Along the lower edge of a lift-up hood on a laser cutter, something has to stiffen the 1.5 mm skin and meet the machine when the hood shuts. Datum: the middle of the fixed lip below it, at the lip's top face.

- The hood's two side ribs have their inner faces at x = ±304; this part joins them.
- Shut, it rests on two rubber bumpers, 8 mm high, at x = ±272.
- A foam strip 12 mm wide and 520 mm long, 11 mm high when free, must be pressed evenly.
- Two pot magnets, 7 mm high, at x = ±293 hold the hood shut by this part.
- The skin lies against its front. The heads of the handle's screws begin 43 mm above the lip's top face, so it must end below 40 mm.
- A hand pulls or leans with 100 N at mid-width.
- 100 a year.

The underside does most of the work: it lands on the bumpers, squeezes the foam and is held by the magnets. It must therefore be flat, straight and magnetic, which points to steel rather than aluminium.

I use S235 square tube, 20 x 20 x 2 mm, sawn to 608 mm to fit between the ribs. Its underside lies 8 mm above the lip when shut, so the foam gives 3 mm and the magnets keep a 1 mm gap at rest. A 100 N lean puts 50 N more on each bumper, which can squeeze soft rubber by about 1 mm, so the magnets may then touch the tube. The top comes to 28 mm, clear of the handle screws.

With 100 N at mid-span the tube sees 100 x 608 / 4 = 15,200 N mm, or 24 MPa at the vent hole, and bends 0.3 mm, so the foam stays closed.

Welding to the ribs shuts both ends. A 3.5 mm hole in the middle of the top lets hot air out during welding and coating, and the sealing face stays whole.

The model, in CadQuery:

```python
"""Hood bar. The origin is the tube's centre, 18 mm above the middle of the lip's top face when the hood is shut; z points up."""

import cadquery as cq

TUBE_WALL = 2
HOOD_RIB_X = 304
HOOD_BAR = 20


def tube(length, w, h, wall=TUBE_WALL):
    """Hollow section along x."""
    outer = cq.Workplane("XY").box(length, w, h).edges("|X").fillet(1.5 * wall)
    inner = cq.Workplane("XY").box(length, w - 2 * wall, h - 2 * wall).edges("|X").fillet(0.5 * wall)
    return outer.cut(inner)


result = (
    tube(2 * HOOD_RIB_X, HOOD_BAR, HOOD_BAR)
    .faces(">Z")
    .workplane(origin=(0, 0, 0))
    .hole(3.5, TUBE_WALL)  # vent
)
```
